This closes the top of a helicopter's oil-splashed gear case, whose rim surrounds bores of 102 mm round the mast and 34 mm round a layshaft 60 mm behind it. With the mast's axis on the joint face as datum (x to the side, y forward), the case has M4 threads at (±48, 36) and (±29, −60) and 5 mm dowels at (±46, −60); the 20 mm mast needs a 20 x 30 x 7 lip seal, and the layshaft a 6001 bearing that carries about 500 N sideways, with a 14 x 22 x 3 seal on the 14 mm collar that starts 8 mm up. An M8 x 1 speed sensor must look down on gear holes 30 mm from the mast, an M8 x 1 breathing filler is needed too, side plates stand at x = ±55, a pulley turns 12.5 mm above the joint, and 100 are made a year.

The lid holds one of the layshaft's bearings, so it must keep the 60 mm gear centres as well as keep oil in. I mill it from 6061, with all seats and dowel holes in one set-up. The dowel holes are 5.02 mm, so the lid slides on without losing its place.

The layshaft's stack sets the thickness: 8 mm of bearing, a 1 mm gap and 3 mm of seal make 12 mm, which leaves 0.5 mm under the pulley. The bearing seat is 28.02 mm because the ring is bonded in; 500 N on it is only 500 / (28 × 8) = 2.2 MPa. The seal seats are 0.024 mm under size, to grip. The layshaft's seal goes in from above, where a sharp edge on its bore could cut it, so that edge has a 0.4 mm chamfer, like the other seats. The mast passes through a 22 mm hole with 1 mm to spare all round. The lid's ends stop at x = ±54.8, 0.2 mm short of the side plates: at ±55 they would have nothing to spare, and a lid slightly too long would push the plates apart.

Sensor and filler threads lie at x = −30 and +30. Anodising is masked at seats and threads.

The part in CadQuery (millimetres):

```python
"""Gear lid."""

import math
import cadquery as cq

HALF = 55
LID_END = HALF - 0.2  # clear of the side plates, which stand at HALF
LAY_Y = -60
LID_T = 12
CASE_BEAMS = (LAY_Y, 36)
LID_SCREWS = [(-48, 36), (48, 36), (-29, LAY_Y), (29, LAY_Y)]
LID_DOWELS = [(-46, LAY_Y), (46, LAY_Y)]
GEAR_HOLES_R = 30
SIDES = (-1, 1)
LEAD_IN = 0.4
TIGHT, EASY = 0.024, 0.02  # seats: under size for the two seals, over size (H7) for the bearing, which is bonded in


def seats(body, face, origin, d, depth=None, points=((0, 0),)):
    """Fitting bores with a lead-in."""
    return body.faces(face).workplane(origin=origin).pushPoints(points).cskHole(d, d + 2 * LEAD_IN, 90, depth)


def case_plan():
    """Round the main gear in front, with a beam to the side plates at each end."""
    side = [(LID_END, CASE_BEAMS[1] + 7), (LID_END, CASE_BEAMS[1] - 7), (40, 0), (36, LAY_Y + 34), (LID_END, LAY_Y + 7), (LID_END, LAY_Y - 7), (26, LAY_Y - 7), (14, LAY_Y - 22)]
    beams = (
        cq.Workplane("XY")
        .polyline(side + [(-x, y) for x, y in side[::-1]])
        .close()
        .extrude(LID_T)
    )
    beams = beams.edges("|Z").edges(cq.selectors.BoxSelector((-27, LAY_Y - 8, -1), (27, LAY_Y - 6, LID_T + 1))).fillet(10)
    beams = beams.edges("|Z").edges("<Y").fillet(16)

    def on_rim(edge):
        c = edge.Center()
        return abs(math.hypot(c.x, c.y) - HALF + 0.5) < 1e-3 and abs(c.y) > 1

    plate = cq.Workplane("XY").circle(HALF - 0.5).extrude(LID_T).union(beams)
    return plate.edges("|Z").filter(on_rim).fillet(7)


def make_gear_lid():
    lid = case_plan()
    lid = seats(lid, "<Z", (0, 0, 0), 30 - TIGHT, 7)  # lip seal 20 x 30 x 7
    lid = seats(lid, "<Z", (0, LAY_Y, 0), 28 + EASY, 8)
    lid = seats(lid, ">Z", (0, LAY_Y, LID_T), 22 - TIGHT)  # lip seal 14 x 22 x 3, which goes in from above
    lid = seats(lid, "<Z", (0, LAY_Y, 0), 5.02, points=[(x, 0) for x, _ in LID_DOWELS])
    top = (0, 0, LID_T)
    lid = lid.faces(">Z").workplane(origin=top).hole(22)
    lid = lid.faces(">Z").workplane(origin=top).pushPoints(LID_SCREWS).hole(4.5)
    lid = lid.faces(">Z").workplane(origin=top).pushPoints([(s * GEAR_HOLES_R, 0) for s in SIDES]).hole(8)  # speed sensor and oil filler
    return lid


result = make_gear_lid()
```
